This upper arm half caps a small quadcopter's motor and closes the channel for its leads; with four to a craft, 800,000 are needed a year. From the pivot axis at floor level, it meets the lower half at z = 18.5 on a 4 mm wide beam, a hub of 2.7 mm radius and, 15 mm out, an 8 mm pod with a 3.35 mm wide lead rib reaching 5 mm inward; the lower half offers two pockets, 2.5 × 0.55 × 0.7 mm deep, inside its channel walls at 6.5 mm, and a barb 1.1 mm wide and 0.45 mm proud on the pod's outer side with its underside at z = 16.6. The hub turns on a 2.9 mm post under a deck at z = 20.45, the 6 mm motor can ends at z = 23.1 below a 3.2 mm propeller hub that starts at z = 24.4, a guard pushed up the pod must stop at z = 15.1, and a landing brings 75 N mm to the pivot, shared with the lower half.

It must hold the motor down and stay closed without a screw, in the 1.3 mm between can and propeller. A 0.9 mm lip with a 4.6 mm mouth covers the can's edge with 0.1 mm play, and leaves 0.3 mm below the propeller hub.

A loop on the pod's outer side snaps over the barb. Its legs are 1.05 mm thick and about 5.9 mm long, and spring 0.4 mm: 3 × 1.05 × 0.4 / (2 × 5.9²) = 1.8 % strain, which ABS takes for a few closings. The pod wall is cut away round the loop so the legs can move. The loop's lower end, at z = 15.1, is the guard's stop.

Two keys enter the lower half's pockets and locate the halves. The hub has a 1.3 mm eye, and its top stays 0.05 mm under the deck. The part is injection moulded upright, with the channel open below.

The model, in CadQuery:

```python
"""Upper arm."""

from math import cos, radians, sin, tan
import cadquery as cq

WALL = 1.0
DRAFT = 0.6
PLAY = 0.1
ARM = 15
POST_D = 3
POST_TAPER = 0.05
ARM_LOW, ARM_SEAM, ARM_TOP, ARM_W = 16.6, 18.5, 20.4, 4
DRUM_R = 2.7
EYE_T = 1.3
RACE_R, RACE_OPEN = 2.05, 160  # the leads' way round the post, and the angle over which it is open at the back
PIVOT_PLAY, END_PLAY = 0.05, 0.05  # on each side
DECK_Z = ARM_TOP + END_PLAY
POD_R, POD_TOP, POD_MOUTH_D, POD_WIDEST_Z = 4, 24.1, 4.6, 17
SHOULDER_Z = 15.1
DUCT_R, DUCT_W, DUCT_BORE = 5, 3.35, (3.95, 1.3)
LOOP_W, LOOP_T, LOOP_SLOT, LOOP_SLIT, LOOP_LEAN = 3.7, 1.05, 1.3, 0.3, 14
LOOP_ROOT_Z = 22.4
CATCH_Z = 16.6
KEY, KEY_X = (2.4, 0.45, 0.6), 6.5  # locates one half of the arm on the other
MOTOR_D = 6
MOTOR_L = 15
MOTOR_Z = 8.1
MOTOR_TOP = MOTOR_Z + MOTOR_L
UP = (True, True, False)


def level(z):
    return cq.Workplane("XY", origin=(0, 0, z))


def polar(r, angle):
    return r * cos(radians(angle)), r * sin(radians(angle))


def post_r(z):
    return POST_D / 2 - POST_TAPER * (z - ARM_LOW) / (DECK_Z - ARM_LOW)


def pod_r(z):
    """The pod is widest at z = 17, on the lower half, and tapers both ways from there."""
    return POD_R + 0.02 - abs(z - POD_WIDEST_Z) * tan(radians(DRAFT))


def arm_beam(height):
    """The beam and its drum."""
    drum = level(ARM_SEAM).circle(DRUM_R).extrude(height)
    return level(ARM_SEAM).rect(ARM, ARM_W, centered=(False, True)).extrude(height).union(drum)


def channel():
    """The leads' way through both halves of the arm: along the beam, round the post between the two eyes, and out at the drum's back."""
    width, start = ARM_W - 2 * WALL, DRUM_R + 1
    height = ARM_TOP - ARM_LOW - 2 * EYE_T
    x, y = polar(2 * DRUM_R, 180 - RACE_OPEN / 2)
    beam = cq.Workplane("XY", origin=(start, 0, ARM_LOW + WALL)).box(
        ARM - DUCT_R + 1.5 * WALL - start, width, ARM_TOP - ARM_LOW - 2 * WALL, centered=(False, True, False)
    )
    race = level(ARM_LOW + EYE_T)
    back = (
        race.polyline([(0, 0), (x, y), (-2 * DRUM_R, y), (-2 * DRUM_R, -y), (x, -y)])
        .close()
        .extrude(height)
    )
    return (
        level(ARM_LOW + EYE_T)
        .circle(RACE_R)
        .extrude(height)
        .union(level(ARM_LOW + EYE_T).rect(start, width, centered=(False, True)).extrude(height))
        .edges("|Z")
        .edges("<X")
        .fillet(0.6)
        .union(back)
        .union(beam)
    )


def duct(reach, width, radius, height):
    """The rib on the inner side of the pod that the motor's leads climb in."""
    plan = cq.Sketch().rect(reach, width).vertices().fillet(radius)
    return level(ARM_SEAM).center(ARM - reach / 2, 0).placeSketch(plan).extrude(height, taper=DRAFT)


def arm_keys(play):
    """Two keys on the inner edges of the channel's walls; with play, their pockets."""
    length, width, depth = KEY
    return (
        cq.Workplane(cq.Plane((0, 0, ARM_SEAM), (1, 0, 0), (0, 0, -1)))
        .pushPoints([(KEY_X, s * (ARM_W / 2 - WALL + width / 2)) for s in (1, -1)])
        .rect(length + 2 * play, width + 2 * play)
        .extrude(depth + 2 * play, taper=3)
    )


def sunk(z):
    return -(z - knee) * tan(radians(LOOP_LEAN))


knee, top = ARM_SEAM + PLAY, POD_TOP - 0.4

pod = cq.Workplane(
    obj=cq.Solid.makeCone(pod_r(ARM_SEAM), pod_r(POD_TOP), POD_TOP - ARM_SEAM, cq.Vector(ARM, 0, ARM_SEAM), cq.Vector(0, 0, 1))
)
part = (
    pod.edges(">Z")
    .fillet(0.3)
    .union(duct(DUCT_R + PLAY, DUCT_W + PLAY, 0.6, POD_TOP - PLAY - ARM_SEAM).faces(">Z").edges().fillet(0.3))
    .union(arm_beam(ARM_TOP - ARM_SEAM))
    .cut(duct(*DUCT_BORE, 0.3, MOTOR_TOP - WALL - ARM_SEAM))
)

# the wall is open round the loop, so that its legs can spring
part = part.cut(
    cq.Workplane("XY", origin=(ARM + POD_R, 0, ARM_SEAM)).box(
        POD_R + WALL, LOOP_W + 2 * LOOP_SLIT, LOOP_ROOT_Z - ARM_SEAM, centered=UP
    )
)
loop = (
    cq.Workplane("XZ", origin=(ARM + POD_R + PLAY / 2, 0, 0))
    .polyline([
        (0, SHOULDER_Z), (LOOP_T, SHOULDER_Z), (LOOP_T, knee + 0.3), (LOOP_T + sunk(top - 0.3), top), (-1.5 * WALL, top),
        (-1.5 * WALL, LOOP_ROOT_Z), (sunk(LOOP_ROOT_Z), LOOP_ROOT_Z), (0, knee),
    ])
    .close()
    .extrude(LOOP_W / 2, both=True)
    .cut(
        cq.Workplane("XY", origin=(ARM + POD_R, 0, CATCH_Z - PLAY)).box(
            4 * WALL, LOOP_SLOT, POD_TOP - CATCH_Z, centered=UP
        )
    )
)

# motor seat, 6 mm can
seat = (
    cq.Workplane("XZ", origin=(ARM, 0, 0))
    .polyline([
        (0, ARM_SEAM), (MOTOR_D / 2 + 0.2, ARM_SEAM), (MOTOR_D / 2 + 0.05, ARM_SEAM + 0.3), (MOTOR_D / 2, MOTOR_TOP + PLAY),
        (POD_MOUTH_D / 2, MOTOR_TOP + PLAY), (POD_MOUTH_D / 2, POD_TOP), (0, POD_TOP),
    ])
    .close()
    .revolve(360, (0, 0, 0), (0, 1, 0))
)

part = part.union(loop).cut(seat).cut(channel()).union(arm_keys(0))

result = (
    part.copyWorkplane(cq.Workplane(cq.Plane((0, 0, ARM_TOP - EYE_T), (1, 0, 0), (0, 0, -1))))
    .pushPoints([(0, 0)])
    .cskHole(2 * (post_r(ARM_TOP - EYE_T / 2) + PIVOT_PLAY), POST_D + 4 * PLAY, 82, EYE_T)
)
```
